This is the load-bearing bar on the shin side of a powered knee brace, from the knee hub down to the calf cuff. From the knee axis, with 0° down the shin and 90° to the front: the hub offers a flat face 59.8 mm across, a 31.97 mm pilot, and M4 threads at radius 22 mm at 39, 175, 206 and 238°. M6 stop screws must fit at the same radius at 94, 124, 149, −16, −46, −71 and −96°, with two spare places. A fixed plate stands 5.5 mm off the hub's face: the bar and the hub screws' heads turn under it, and the stop screws' heads swing in its cut-out. Four M5 cuff screws, 28 mm apart, lie on a line 9 mm in front of the axis, the first 90 mm down. That line leans 5.5° toward the calf from 34 mm down, and the cuff must also fit 14 mm lower. The bar takes 25 N·m about the knee, up to 17 N·m of twist, and 3 kN on one stop screw. Forty a year; low weight matters.

Light and stiff in one flat piece points to 5 mm sheet of 7075-T6, laser cut, drilled, tapped and bent once.

The strap is 25 mm wide. 25 N·m bends it to 25,000 / 521 = 48 MPa, and with all the twist added the combined stress is about 170 MPa, a third of the 503 MPa yield.

Hard 7075 cracks in a tight bend, so the inside radius is 50 mm. The outer fibre then stretches by 5 / 105 = 4.8%, against at least 8% for the sheet.

The upper end is a disc of 59.8 mm, flush with the hub, with a 32 mm hole for the pilot. Four countersunk holes take the hub screws. Nine M6 holes share their circle: seven for the limits and two where unused stop screws are parked.

Eight M5 holes at 14 mm pitch hold the cuff. It uses every other one, and the rest set it 14 mm lower.

The model, in CadQuery:

```python
"""Shin spine. The origin is on the knee axis; x runs down the shin, y to the front and z outward. The hub's face is at z = 29.5."""

import math
import cadquery as cq

DRIVE_ANGLE, SHIN_ANGLE = -27.5, -71.5  # degrees from level, as drawn: the line from the drive's axis to the knee's, and the shin
BENT, FULL_BEND = 60, 110
SPINE_LOW, SPINE_TOP = 29.5, 34.5
CLEARANCE = {2.5: 2.9, 3: 3.4, 4: 4.5, 5: 5.5, 6: 6.6}
SUNK_HEAD = {3: 6.72, 4: 8.96, 6: 13.44}  # ISO 10642


def polar(r, angle, about=(0, 0)):
    return about[0] + r * math.cos(math.radians(angle)), about[1] + r * math.sin(math.radians(angle))


NOSE_R = 30
HUB_PILOT_D = 32
FLANGE_D = 2 * NOSE_R - 0.2
STOP_R = 22
STOP_ANGLE = 110
LINK_ANGLE = SHIN_ANGLE - DRIVE_ANGLE
STRAIGHT_LIMITS, BEND_LIMITS, PARKED = (0, 30, 55), (FULL_BEND, 80, 55, 30), [polar(STOP_R, a) for a in (14, 64)]
STRAIGHT_HOLES, BEND_HOLES = ([polar(STOP_R, side * STOP_ANGLE - (LINK_ANGLE + BENT - bend)) for bend in limits] for side, limits in ((1, STRAIGHT_LIMITS), (-1, BEND_LIMITS)))
STOP_HOLES = [*STRAIGHT_HOLES, *BEND_HOLES, *PARKED]
SPINE_SCREWS = [polar(STOP_R, a) for a in (39, 175, 206, 238)]
SPINE_T = SPINE_TOP - SPINE_LOW
SPINE_WIDTH, SPINE_OFFSET, SPINE_DISC_R = 25, 9, FLANGE_D / 2
BEND_AT, BEND_ANGLE, BEND_R, SPINE_RUN = 34, 5.5, 10 * SPINE_T, 162  # the spine leans in toward the calf, by a bend wide enough for its hard temper
SHIN_STEP = 14  # every other hole takes the cuff; those between set it further down, for a longer leg
SPINE_HOLES = [56 + SHIN_STEP * k for k in range(8)]  # from the bend
LEAN = cq.Plane(  # the spine below its bend, in the shin's frame
    origin=(BEND_AT, SPINE_OFFSET, (SPINE_LOW + SPINE_TOP) / 2),
    xDir=(math.cos(math.radians(BEND_ANGLE)), 0, -math.sin(math.radians(BEND_ANGLE))),
    normal=(math.sin(math.radians(BEND_ANGLE)), 0, math.cos(math.radians(BEND_ANGLE))),
)


def spine_plan(end):
    """The spine seen flat, cut off at x = end."""
    height = SPINE_TOP + 1
    strip = cq.Workplane("XY").center(end / 2, SPINE_OFFSET).rect(end, SPINE_WIDTH).extrude(height)
    return (
        cq.Workplane("XY")
        .circle(SPINE_DISC_R)
        .extrude(height)
        .union(strip)
        .edges("|Z")
        .edges(cq.selectors.BoxSelector((10, -NOSE_R, 0), (NOSE_R + 1, NOSE_R, height)))
        .fillet(6)
    )


middle = (SPINE_LOW + SPINE_TOP) / 2
tip = polar(SPINE_RUN, -BEND_ANGLE, (BEND_AT, middle))
bend_centre = (BEND_AT - (BEND_R + SPINE_T / 2) * math.tan(math.radians(BEND_ANGLE / 2)), SPINE_LOW - BEND_R)
edge = (
    cq.Workplane("XZ", origin=(0, 50, 0))
    .moveTo(-2 * SPINE_DISC_R, SPINE_TOP)
    .lineTo(*polar(BEND_R + SPINE_T, 90, bend_centre))
    .threePointArc(
        polar(BEND_R + SPINE_T, 90 - BEND_ANGLE / 2, bend_centre),
        polar(BEND_R + SPINE_T, 90 - BEND_ANGLE, bend_centre),
    )
    .lineTo(*polar(SPINE_T / 2, 90 - BEND_ANGLE, tip))
    .lineTo(*polar(SPINE_T / 2, -90 - BEND_ANGLE, tip))
    .lineTo(*polar(BEND_R, 90 - BEND_ANGLE, bend_centre))
    .threePointArc(polar(BEND_R, 90 - BEND_ANGLE / 2, bend_centre), polar(BEND_R, 90, bend_centre))
    .lineTo(-2 * SPINE_DISC_R, SPINE_LOW)
    .close()
    .extrude(100)
)

spine = edge.intersect(spine_plan(BEND_AT + SPINE_RUN + 20))
spine = spine.faces(">X").edges("not |Y").fillet(6)  # rounded end
spine = (
    spine.copyWorkplane(cq.Workplane("XY", origin=(0, 0, SPINE_TOP)))
    .pushPoints([(0, 0)])
    .hole(HUB_PILOT_D)
    .pushPoints(SPINE_SCREWS)
    .cskHole(CLEARANCE[4], SUNK_HEAD[4], 90)
    .pushPoints(STOP_HOLES)
    .cskHole(6, CLEARANCE[6], 90)
)
spine = (
    spine.copyWorkplane(cq.Workplane(LEAN).workplane(offset=SPINE_T))
    .pushPoints([(x, 0) for x in SPINE_HOLES])
    .hole(5)
)

result = spine
```
